- Backbone of a 45 g toy quadcopter that tumbles from 1 m; 100,000 a year.
- Datum: hub centre at floor level, z up, nose to -x.
- Motors: four upright 7 x 20 mm cans on a 70 mm square, undersides at z 11.9, 0.2 N lift each. Leads leave below for the hub; their 4.3 x 2.8 mm plug goes down the leg ahead of the can.
- Circuit board: 33.4 mm round, underside z 18.8. Beneath it, within x ±9.1 and 11.5 to 16.5 mm out to either side, hang the motor sockets and two infrared receivers, which look out sideways below z 15.2. Ear holes at radius 17.7: 1.6 mm at 135° and 315°, 2 mm for 1.7 x 5 screws at 45° and 225°.
- Cover: 36 mm round, with 9 mm wide lobes out to radius 24.6; lands at z 19.2; four such screws at radius 22.8 on the diagonals.
- Battery: 38 x 20 x 7 mm, under the hub from x -22 to 16; its last 5.5 mm is thinner, 3 mm higher below. Comes out rearwards by hand; stays put in a nose crash.
- Soft feet: grip 8 mm leg ends. Seam at z 9.4 on the motor axis, falling outwards at 26°; leg ends 4 mm below.
- Front left and rear right rotors turn clockwise; builders must see which.

Everything hangs on this piece and it gets hit often, so I want no joints in it: one injection moulding in ABS, drawn along the motor axes.

From radius 26.5 outwards the arms taper from 12.4 to 8.4 mm, since bending falls towards the leg; nearer the hub they narrow to a 10.2 mm neck, which the cover's screw boss stiffens. They are 4 mm deep at the root, with edge ribs that thicken towards the hub and slots in the 1 mm web.

Each leg is a 10 mm tube with a ledge under the can. Three ribs close the bore to 6.90 mm and a slit lets it spring, so the motor holds by friction and its leads get out.

The battery lies between two rails, behind a 3.2 mm lip that has to take the crash: the 10.3 g cell presses with 50 N when a fall from 1 m is stopped in 2 mm. A 1.6 mm lip would be too weak: 2.1 mm high over a 20.5 mm span, between 1.1 mm walls too thin to clamp its ends, it yields at 45 x 2.1 x 1.6² / 6 x 8 / 20.5 = 16 N. At 3.2 mm, counted only at the 1.8 mm height of its front edge, it carries 45 x 1.8 x 3.2² / 6 x 8 / 20.5 = 54 N. A tongue with a 1.3 mm barb snaps up behind the pouch: 1.5 x 1 x 1.3 / 14.3² is 1 % strain. The mould reaches the lip past the front of the hub, and the tongue through a window in its floor; other windows open the way to the sockets.

Two pegs and two bosses carry the board. One raised dot marks a clockwise arm, two the others.

The part in build123d (millimetres):

```python
"""Frame."""

from functools import cache
from math import cos, hypot, radians, sin, sqrt, tan
from build123d import *

WALL = 1.0
DRAFT = 1.0
DEEP_DRAFT = 0.6  # on ribs, bosses and legs
SHUT_DRAFT = 3.2  # where steel shuts on steel
PLAY = 0.1  # a side, between mouldings
UP = (Align.CENTER, Align.CENTER, Align.MIN)
DOWN = (Align.CENTER, Align.CENTER, Align.MAX)
MOTOR_SPACING = 70
ARM_R = MOTOR_SPACING / sqrt(2)
ROTORS = {"rear right": (45, -1, -23), "front right": (135, 1, 60), "front left": (225, -1, -48), "rear left": (315, 1, 45)}
MOTOR_D, MOTOR_L, MOTOR_TOP = 7, 20, 31.9
MOTOR_SEAT = MOTOR_TOP - MOTOR_L
HAND_DOTS = {-1: 1, 1: 2}  # raised dots on each blade and on its arm tell the two hands apart
DOT_D = 0.9
DOT_H = 0.2
DOT_PITCH = 1.6
DECK, KEEL = 19.2, 15.2  # top and bottom faces of the hub and arms
FLOOR_Z = 16.3  # underside of the hub's floor, over the battery
HUB_R, HUB_BLEND, HUB_RIM = 18.8, 5, 1.2
NECK_HALF, NECK_R = 5.1, 23
ARM_ROOT_HALF, ARM_ROOT_R, ARM_TIP_HALF, ARM_TIP_R = 6.2, 26.5, 4.2, 47.5
ARM_RIB, ARM_RISE = 1.5, 0.8  # edge ribs; the underside climbs towards the leg
NECK_RIB, ROOT_RIB, TROUGH_SLOPE, CHANNEL_SLOPE = 1.9, 2.4, 30, 15  # the ribs thicken towards the hub and towards the web
WEB_Z = 17
ARM_SLOTS, ARM_SLOT_W = [(26.6, 35), (38, 44.9)], 3.8
LEG_D, LEG_TOP, LEG_SLIT, SLIT_LEAN = 10, 22.6, 2, 2.2
MOTOR_BORE, MOTOR_GRIP = MOTOR_D + 0.04, 0.1  # the 7 mm can spreads the slit tube at three ribs
GRIP_RIB_H, GRIP_CREST, GRIP_FLANK = 0.5, 0.05, 45  # a wedge, whose crest widens towards the ledge
GRIP_LEAD, GRIP_PATTERN = 1.2, (3, -120, 360)  # count, first angle and range leave the slit free
LEG_END_D, LEG_END_BORE, LEG_END_L = 8, 5.8, 4
BAY_END_R = 20.3  # the board's bay runs this far into each corner
FOOT_SEAM_Z, FOOT_SLANT = 9.4, 26  # the seam, on the leg's axis
SCREW_D = 1.7
SCREW_L = 5
SCREW_R = 22.8
PILOT_D = 1.35
BOSS_D = 3.7
BOSS_BELOW = 0.3  # the frame's bosses hide the screws' points
CELL_L = 38
CELL_TAPE_L = 5.5
CELL_REAR = 16
CRADLE_W, CRADLE_H, CRADLE_WALL = 20.5, 7.5, 1.1  # pocket of the 38 x 20 x 7 cell, with room to swell
LIP_T, LIP_Z, LIP_SLOPE, CRADLE_FRONT_SLOPE = 3.2, (10.6, 12.4), 18, 8  # the lip across the cell's nose takes its 50 N in a head-on crash
STRAP_X, STRAP_W, RAIL_END, RAIL_H = -7, 7, 13, 3
LEAD_IN, LEAD_IN_L = 0.5, 2  # on the rails and the strap
LATCH_W, LATCH_ROOT_R, LATCH_END = 8, 1, 14.2  # a tongue on the strap, which the entering cell bends down with 2 N, a strain of 1 %
LATCH_BARB = 1.3
LATCH_LAND = 0.5
LATCH_RAMP = 30
LATCH_PLAY = 0.3
CELL_Z, CELL_FRONT = FLOOR_Z - CRADLE_H, CELL_REAR - CELL_L
LATCH_ROOT, LATCH_X = STRAP_X + STRAP_W / 2, CELL_REAR - CELL_TAPE_L + LATCH_PLAY
RAIL_Y = CRADLE_W / 2 + CRADLE_WALL
SIDE_WINDOW_L = 21  # the sockets are reached through it from below
LOBE_END_R = 24.6
BOARD_T = 0.8
BOARD_Z = 18.8
PEG_R, PEG_D, PEG_POST_D, PEG_L = 17.7, 1.4, 2.8, 2.2
BOARD_BOSS_D = 3.4
PEGGED, SCREWED = slice(1, 4, 2), slice(0, 4, 2)  # two ears lie on pegs, and the other two are screwed down


def slope(angle):
    return tan(radians(angle))


def corners(radius=0, z=0):
    """One place on each arm, with x pointing outward."""
    return [Rot(0, 0, bearing) * Pos(radius, 0, z) for bearing, _, _ in ROTORS.values()]


def mirrored(points):
    """A closed outline from its half above the x axis."""
    return [(x, -y) for x, y in points] + points[::-1]


def star(radius, half_arm, blend):
    """A disc with four arms, blended where they meet."""
    with BuildSketch() as plan:
        Circle(radius)
        with Locations(*corners()):
            Polygon(*mirrored(half_arm), align=None)
        fillet([v for v in plan.vertices() if abs(hypot(v.X, v.Y) - radius) < 1e-4 and abs(v.Y) > 1e-4], blend)
    return plan.sketch


def arm_half(radius):
    """Half the arm's width at that radius."""
    return ARM_ROOT_HALF + (ARM_TIP_HALF - ARM_ROOT_HALF) * (radius - ARM_ROOT_R) / (ARM_TIP_R - ARM_ROOT_R)


def foot_seam(drop=0, x=0):
    """The slanted plane of the foot's seam, for a leg that stands at x."""
    return Plane(origin=(x, 0, FOOT_SEAM_Z - drop), z_dir=(sin(radians(FOOT_SLANT)), 0, cos(radians(FOOT_SLANT))))


def bay_plan(inset=0.0):
    half = NECK_HALF - HUB_RIM - inset
    return star(HUB_R - HUB_RIM - inset, [(10, half), (BAY_END_R, half)], HUB_BLEND / 2 + inset)


@cache
def board_bay():
    """The hollow of the hub, down to its floor."""
    with BuildPart() as bay:
        extrude(Pos(0, 0, DECK) * bay_plan(), amount=FLOOR_Z + WALL - DECK, taper=DRAFT)
    return bay.part


@cache
def arm_trough():
    """The hollow between an arm's edge ribs, above the web."""
    start, end = LOBE_END_R + WALL / 2, ARM_TIP_R
    with BuildPart() as trough:
        with BuildSketch(Plane.XY.offset(DECK)):
            Polygon(*mirrored([(start, 2), (start + 2.5, arm_half(start + 2.5) - ARM_RIB), (end, ARM_TIP_HALF - ARM_RIB)]), align=None)
        extrude(amount=WEB_Z + WALL - DECK, taper=TROUGH_SLOPE)
    return trough.part


@cache
def leg_hollow():
    """The motor's seat, the way down for its plug, and the slit that springs and takes the leads."""
    with BuildPart() as rib:  # its flanks are drafted; its narrow crest is straight, so that it grips evenly, and has a lead-in
        crest = (MOTOR_D - MOTOR_GRIP) / 2
        for z, r in ((MOTOR_SEAT, crest), (LEG_TOP - GRIP_LEAD, crest), (LEG_TOP - GRIP_LEAD / 3, crest + GRIP_RIB_H / 2)):
            with BuildSketch(Plane.XY.offset(z)):
                half = GRIP_CREST / 2 + (LEG_TOP - GRIP_LEAD - z) * slope(DEEP_DRAFT) / sin(radians(GRIP_FLANK))
                Polygon(*mirrored([(r, half), (r + GRIP_RIB_H, half + GRIP_RIB_H / slope(GRIP_FLANK))]), align=None)
        loft(ruled=True)
    with BuildPart() as hollow:
        with BuildSketch(Plane.XZ):
            r, end = MOTOR_BORE / 2, LEG_END_BORE / 2
            Polygon((0, 0), (end - MOTOR_SEAT * slope(DEEP_DRAFT), 0), (end, MOTOR_SEAT), (r, MOTOR_SEAT), (r + MOTOR_L / 2 * slope(DEEP_DRAFT), LEG_TOP - 0.4), (r + 0.4, LEG_TOP), (0, LEG_TOP), align=None)
        revolve(axis=Axis.Z)
        with PolarLocations(0, *GRIP_PATTERN):
            add(rib.part, mode=Mode.SUBTRACT)
        for z in (0, LEG_TOP):
            with BuildSketch(Plane.XY.offset(z)):
                rise = z - MOTOR_SEAT
                Rectangle(LEG_D / 2 + 0.1 + rise * slope(SHUT_DRAFT), LEG_SLIT + 2 * rise * slope(SLIT_LEAN), align=(Align.MAX, Align.CENTER))
        loft(ruled=True)
        split(bisect_by=foot_seam(LEG_END_L))
    return hollow.part


@cache
def leg():
    """A leg tube, widest at the deck, with a thinner slanted end for the foot."""
    with BuildPart() as end:
        Cone(LEG_END_D / 2 - 0.1, LEG_END_D / 2 + 0.1, DECK - 2, align=UP)
        split(bisect_by=foot_seam(LEG_END_L))
    with BuildPart() as tube:
        with BuildSketch(Plane.XZ):
            r, lean = LEG_D / 2, slope(DEEP_DRAFT)
            Polygon((0, 0), (r - DECK * lean, 0), (r, DECK), (r - (LEG_TOP - DECK) * lean, LEG_TOP), (0, LEG_TOP), align=None)
        revolve(axis=Axis.Z)
        fillet(tube.edges().group_by(Axis.Z)[-1], 0.3)
        split(bisect_by=foot_seam())
        add(end.part)
    return tube.part


def cradle_block(front, rear, half, bottom, side_draft=DEEP_DRAFT):
    """A block from bottom up to the top of the hub's floor, with these sizes at the cell's underside."""
    with BuildPart() as block:
        for z in (bottom, FLOOR_Z + WALL):
            with BuildSketch(Plane.XY.offset(z)):
                with Locations(((front + rear) / 2, 0)):
                    Rectangle(rear - front + 2 * (z - CELL_Z) * slope(SHUT_DRAFT), 2 * (half + (z - CELL_Z) * slope(side_draft)))
        loft(ruled=True)
    return block.part


@cache
def cradle_hollows():
    """The room above the strap and the latch, with the windows in the hub's floor that the mould passes through."""
    with BuildPart() as strap:
        add(cradle_block(STRAP_X - STRAP_W / 2, LATCH_ROOT, CRADLE_W / 2, CELL_Z - WALL))
        with BuildSketch(Plane.XZ):
            Polygon((CELL_FRONT, CELL_Z), (LATCH_ROOT - LEAD_IN_L, CELL_Z), (LATCH_ROOT + LEAD_IN_L, CELL_Z - 2 * LEAD_IN), (LATCH_ROOT + LEAD_IN_L, DECK), (CELL_FRONT, DECK), align=None)
        extrude(amount=RAIL_Y, both=True, mode=Mode.INTERSECT)
    return [strap.part, cradle_block(STRAP_X, LATCH_END, LATCH_W / 2 + LATCH_ROOT_R, CELL_Z, SHUT_DRAFT)]


def cradle_front():
    """The top edge of a side wall, from the lip up to the hub, as x and z."""
    lip, corner = LIP_Z[1], -HUB_R - PLAY
    return [(CELL_FRONT - LIP_T, lip), (corner - (FLOOR_Z - lip) * slope(CRADLE_FRONT_SLOPE), lip), (corner, FLOOR_Z)]


@cache
def cradle():
    """Two side walls, joined by the lip and the strap, that run out backwards as rails."""
    top, bottom, rail, lean = FLOOR_Z + WALL, CELL_Z - WALL, KEEL - RAIL_H, slope(DEEP_DRAFT)
    with BuildPart() as walls:
        with BuildSketch(Plane.YZ):
            for side in (1, -1):
                section = [(CRADLE_W / 2, top), (CRADLE_W / 2, FLOOR_Z), (CRADLE_W / 2 + (FLOOR_Z - bottom) * lean, bottom), (RAIL_Y - (top - bottom) * lean, bottom), (RAIL_Y, top)]
                Polygon(*[(side * y, z) for y, z in section][::side], align=None)
        extrude(amount=CELL_L, both=True)
        for front, rear in ((CELL_FRONT - 2 * LIP_T, CELL_FRONT - (LIP_Z[1] - CELL_Z) * slope(SHUT_DRAFT)), (STRAP_X - STRAP_W / 2, LATCH_ROOT)):
            add(cradle_block(front, rear, RAIL_Y - WALL / 2, bottom))
        with BuildSketch(Plane.XZ):
            front, chin = CELL_FRONT - LIP_T, LIP_Z[0]
            Polygon((RAIL_END, top), (2 * WALL - HUB_R, top), (2 * WALL - HUB_R, FLOOR_Z), *cradle_front()[::-1], (front + PLAY, chin - PLAY * slope(LIP_SLOPE)),
                    (front + (chin - bottom) / slope(LIP_SLOPE), bottom), (LATCH_ROOT, bottom), (LATCH_ROOT + RAIL_H, rail), (RAIL_END - PLAY, rail), align=None)
        extrude(amount=2 * RAIL_Y, both=True, mode=Mode.INTERSECT)
    return walls.part


@cache
def battery_latch():
    with BuildPart() as latch:
        with BuildSketch(Plane.XZ):
            crest = LATCH_X + LATCH_LAND
            Polygon((STRAP_X, CELL_Z - WALL), (LATCH_END, CELL_Z - WALL), (LATCH_END, CELL_Z), (crest + LATCH_BARB / slope(LATCH_RAMP), CELL_Z),
                    (crest, CELL_Z + LATCH_BARB), (LATCH_X, CELL_Z + LATCH_BARB), (LATCH_X, CELL_Z), (STRAP_X, CELL_Z), align=None)
        extrude(amount=LATCH_W, both=True)
        with BuildSketch(Plane.XY.offset(CELL_Z - WALL)) as plan:
            half, root = LATCH_W / 2, LATCH_ROOT - PLAY
            Polygon(*mirrored([(STRAP_X, half + 2 * LATCH_ROOT_R), (root, half + 2 * LATCH_ROOT_R), (root, half), (LATCH_END, half)]), align=None)
            fillet([v for v in plan.vertices() if abs(abs(v.Y) - half) < 1e-4], LATCH_ROOT_R)
        extrude(amount=WALL + LATCH_BARB, mode=Mode.INTERSECT)
        with Locations((STRAP_X, 0, CELL_Z)):
            Box(2 * LATCH_END, LATCH_W + 2 * LATCH_ROOT_R, 2 * CRADLE_H, align=(Align.MIN, Align.CENTER, Align.CENTER), mode=Mode.INTERSECT)
    return latch.part


def dot_places(hand):
    """Offsets of the dots that mark that hand."""
    return [(k - (HAND_DOTS[hand] - 1) / 2) * DOT_PITCH for k in range(HAND_DOTS[hand])]


@cache
def make_frame():
    plan = star(HUB_R, [(10, NECK_HALF), (NECK_R, NECK_HALF), (ARM_ROOT_R, ARM_ROOT_HALF), (ARM_TIP_R, ARM_TIP_HALF)], HUB_BLEND)
    with BuildPart() as underside:
        with BuildSketch(Plane.XZ):
            Polygon((ARM_ROOT_R, KEEL), (ARM_R, KEEL), (ARM_R, KEEL + ARM_RISE), align=None)
        extrude(amount=2 * ARM_ROOT_HALF, both=True)
        neck = [(BAY_END_R + WALL, NECK_HALF - NECK_RIB), (LOBE_END_R - WALL / 2, NECK_HALF - NECK_RIB)]
        with BuildSketch(Plane.XY.offset(KEEL)):
            Polygon(*mirrored([(NECK_R, NECK_HALF - NECK_RIB), (ARM_ROOT_R, ARM_ROOT_HALF - ROOT_RIB), (ARM_TIP_R, ARM_TIP_HALF - ARM_RIB)]), align=None)
        extrude(amount=WEB_Z - KEEL, taper=CHANNEL_SLOPE)
        with BuildSketch(Plane.XY.offset(KEEL)):
            Polygon(*mirrored(neck), align=None)
        extrude(amount=DECK - WALL - KEEL, taper=DRAFT)
        with Locations((SCREW_R, 0, KEEL)):
            Cone(BOSS_D / 2 + 0.1, BOSS_D / 2 + 0.2, DECK - KEEL, align=UP, mode=Mode.SUBTRACT)
    plan_of_bay = bay_plan(PLAY)
    with BuildPart() as side_windows:
        with BuildSketch(Plane.XY.offset(KEEL)):
            add(plan_of_bay)
            Rectangle(SIDE_WINDOW_L, 2 * HUB_R, mode=Mode.INTERSECT)
            Rectangle(2 * HUB_R, 2 * RAIL_Y - WALL, mode=Mode.SUBTRACT)
        extrude(amount=FLOOR_Z + WALL - KEEL, taper=DRAFT)
    with BuildPart() as frame:
        extrude(Pos(0, 0, DECK) * plan, amount=KEEL - DECK, taper=DRAFT)
        with BuildSketch(Plane.XY.offset(DECK)):  # above the cradle's lip the rim is drafted the other way
            add(plan)
            with Locations((-HUB_R, 0)):
                Rectangle(HUB_R / 2, 2 * RAIL_Y + WALL / 2, mode=Mode.INTERSECT)
        extrude(amount=DECK - FLOOR_Z, dir=(-slope(DRAFT), 0, -1))
        add(board_bay(), mode=Mode.SUBTRACT)
        with Locations(*corners()):
            add(arm_trough(), mode=Mode.SUBTRACT)
            add(underside.part, mode=Mode.SUBTRACT)
        with BuildSketch(Plane.XY.offset(KEEL)):
            for start, end in ARM_SLOTS:
                with Locations(*corners((start + end) / 2)):
                    SlotOverall(end - start, ARM_SLOT_W)
        extrude(amount=DECK - KEEL, mode=Mode.SUBTRACT)
        for place, (_, hand, _) in zip(corners((ARM_SLOTS[0][1] + ARM_SLOTS[1][0]) / 2, WEB_Z + WALL), ROTORS.values()):
            with Locations(*[place * Pos(0, y) for y in dot_places(hand)]):
                Cone(DOT_D / 2, DOT_D / 2 - DOT_H / 2, DOT_H, align=UP)
        with Locations(*corners(ARM_R)):
            add(leg())
            add(leg_hollow(), mode=Mode.SUBTRACT)
        with Locations(*corners(SCREW_R, KEEL)):
            Cylinder(BOSS_D / 2, BOSS_BELOW, align=DOWN)
        # posts, pegs and bosses of the flight board
        with Locations(*corners(PEG_R, FLOOR_Z + WALL)[PEGGED]):
            Cone(PEG_POST_D / 2 + 0.05, PEG_POST_D / 2, BOARD_Z - FLOOR_Z - WALL, align=UP)
        with Locations(*corners(PEG_R, BOARD_Z)[PEGGED]):
            Cone(PEG_D / 2, PEG_D / 2 - 0.1, PEG_L, align=UP)
        board_boss_l = SCREW_L - BOARD_T + BOSS_BELOW
        with Locations(*corners(PEG_R, FLOOR_Z)[SCREWED]):
            Cone(BOARD_BOSS_D / 2 + 0.05, BOARD_BOSS_D / 2, BOARD_Z - FLOOR_Z, align=UP)
            Cone(BOARD_BOSS_D / 2, BOARD_BOSS_D / 2 + 0.05, board_boss_l - BOARD_Z + FLOOR_Z, align=DOWN)
        # battery cradle, open to the rear
        add(side_windows.part, mode=Mode.SUBTRACT)
        with Locations((0, 0, FLOOR_Z)):
            Box(2 * NECK_R, CRADLE_W, FLOOR_Z - KEEL, align=DOWN, mode=Mode.SUBTRACT)
        add(cradle())
        with BuildSketch(Plane.XY.offset(FLOOR_Z)):
            Polygon(*mirrored([(RAIL_END - 2 * LEAD_IN_L, CRADLE_W / 2 - LEAD_IN), (RAIL_END, CRADLE_W / 2 + LEAD_IN), (NECK_R, CRADLE_W / 2 + LEAD_IN)]), align=None)
        extrude(amount=KEEL - RAIL_H - FLOOR_Z, taper=-DEEP_DRAFT, mode=Mode.SUBTRACT)
        add(cradle_hollows(), mode=Mode.SUBTRACT)
        add(battery_latch())
        for places, depth in ((corners(SCREW_R, DECK), DECK - KEEL + BOSS_BELOW), (corners(PEG_R, BOARD_Z)[SCREWED], board_boss_l)):
            with Locations(*places):
                lean = depth * slope(DEEP_DRAFT)
                Cone((PILOT_D - lean) / 2, (PILOT_D + lean) / 2, depth, align=DOWN, mode=Mode.SUBTRACT)
                Cone(PILOT_D / 2, SCREW_D / 2 + 0.05, 0.25, align=DOWN, mode=Mode.SUBTRACT)
    return frame.part


result = make_frame()
```
